Please draw the front plate for a toy drone's camera. It closes the snout, protects the lens and is what the buyer sees first.

Take the camera's tilt axis as y 0, with the lens looking toward −y, and the lens's centre line as x 0, z 0; mm. The snout's mouth lies at y −7.5: outside 16.2 × 6.7 with 1.3 corners, inside 14.0 × 4.4. Within it, upright ribs stand flush with the mouth from 3.3 to 5.4 either side of the middle, and behind its two ends peg bosses begin at y −5.8. The lens barrel, 5.6 across, ends at y −7.0, and the picture spans 59° across its diagonal. When the camera is tilted fully down, 64°, the plate must stay 4 mm off a floor that lies 14.4 below the axis.

Fingers push on it to tilt the camera. We use 200,000 a year.

What decides the shape is a clear view and a low front edge. It is a small ABS plate, injection moulded, that can be glued to the snout.

The plate follows the mouth's outline and reaches y −8.8. At full tilt its lower edge is at 14.4 − 8.8 sin 64° − 3.3 cos 64° = 5.0 mm over the floor.

The middle is recessed by 0.3 mm inside a 0.5 mm rim, so the rim takes the scuffs. That leaves 1 mm of plate. From the middle of the lens's front, the picture's cone is 2 × 1.5 × tan 29.5° = 1.7 mm wide at the recess. The hole is about 3.2 mm there, which leaves the rest for the lens's own aperture. It narrows slightly inward, for draft.

Two spigots, 1.5 mm long, reach into the mouth with 0.05 mm at each end and centre the plate sideways while the adhesive sets. They stand well outside the lens barrel. They centre it in height too: they are 4.3 mm high in a mouth of 4.4 mm, which leaves 0.05 mm above and below. With spigots only 3.2 mm high, the plate could set 0.6 mm too high or too low. That would show at the edge, and take most of the 0.8 mm that the hole leaves on each side of the picture's cone. The spigots' outer corners are rounded by 0.6 mm to clear the mouth's.

CAD program (build123d, mm):

```python
"""Camera face."""

from math import radians, tan
from build123d import *

WALL = 1.0
STOUT = 1.1
DRAFT = 1.0
SNOUT_LENGTH = 8.8
FACE_SIZE = (16.2, 6.7)
FACE_CORNER = 1.3
FACE_RIM, FACE_RECESS, LENS_HOLE_D = 0.55, 0.3, 3.3
SPIGOT_HEIGHT, SPIGOT_CORNER = 4.3, 0.6    # 0.05 clear of the mouth above and below
CUT = Mode.SUBTRACT


def slope(angle):
    return tan(radians(angle))


def sketch(points, plane=Plane.XY):
    """A closed outline on a plane, facing along the plane's normal."""
    area = sum(a[0] * b[1] - b[0] * a[1] for a, b in zip(points, points[1:] + points[:1]))
    return Face(Wire.make_polygon([plane.from_local_coords(p) for p in (points if area > 0 else points[::-1])]))


def across(y):
    """The upright plane at y, with x and z as its axes; it faces the nose."""
    return Plane.XZ.offset(-y)


def box(x0, x1, y0, y1):
    x0, x1, y0, y1 = *sorted((x0, x1)), *sorted((y0, y1))
    return [(x0, y0), (x1, y0), (x1, y1), (x0, y1)]


def pad(points, start, end, taper=0.0, plane=Plane.XY):
    """An outline extruded from start to end along a plane's normal; it narrows toward end by taper."""
    base = plane.offset(start)
    with BuildPart() as p:
        extrude(sketch(points, base), end - start, dir=plane.z_dir)
        if taper:
            sides = p.faces().filter_by(lambda f: abs(f.normal_at().dot(plane.z_dir)) < 0.01)
            draft(sides, base, taper if end > start else -taper)
    return p.part


def turned(profile, at=(0, 0)):
    """A profile of radii and heights revolved about the upright axis through at."""
    with BuildPart() as p:
        revolve(sketch(profile, Plane.XZ), Axis.Z)
    return Pos(*at) * p.part


def pin(d, start, end, at=(0, 0), taper=0.0):
    """An upright round of diameter d at start, which narrows toward end by taper."""
    return turned([(0, start), (d / 2, start), (d / 2 - abs(end - start) * slope(taper), end), (0, end)], at)


def lengthwise(upright):
    """Lays an upright shape along y: its heights become y, and its y becomes -z."""
    return Rot(-90, 0, 0) * upright


def pair(shape):
    return [shape, shape.mirror(Plane.YZ)]


SNOUT_END = -SNOUT_LENGTH + FACE_RECESS + WALL

w, h = FACE_SIZE
x = w / 2 - STOUT - 0.05
with BuildPart() as spigot:
    add(pad(box(x - STOUT, x, -SPIGOT_HEIGHT / 2, SPIGOT_HEIGHT / 2), -SNOUT_END, -SNOUT_END - 1.5, DRAFT, Plane.XZ))
    # its outer corners clear those of the mouth
    outer = spigot.faces().sort_by(Axis.X)[-1].edges().sort_by(Axis.Z)
    fillet([outer[0], outer[-1]], SPIGOT_CORNER)
with BuildPart() as p:
    with BuildSketch(across(SNOUT_END)):
        RectangleRounded(w, h, FACE_CORNER)
    extrude(amount=WALL + FACE_RECESS, taper=2)
    with BuildSketch(across(-SNOUT_LENGTH)):
        RectangleRounded(w - 2 * FACE_RIM, h - 2 * FACE_RIM, FACE_CORNER - FACE_RIM + 0.1)
    extrude(amount=-FACE_RECESS, mode=CUT)
    # two spigots in the snout's mouth
    add(pair(spigot.part))
    add(lengthwise(pin(LENS_HOLE_D, -SNOUT_LENGTH, SNOUT_END, taper=5)), mode=CUT)

result = p.part
```
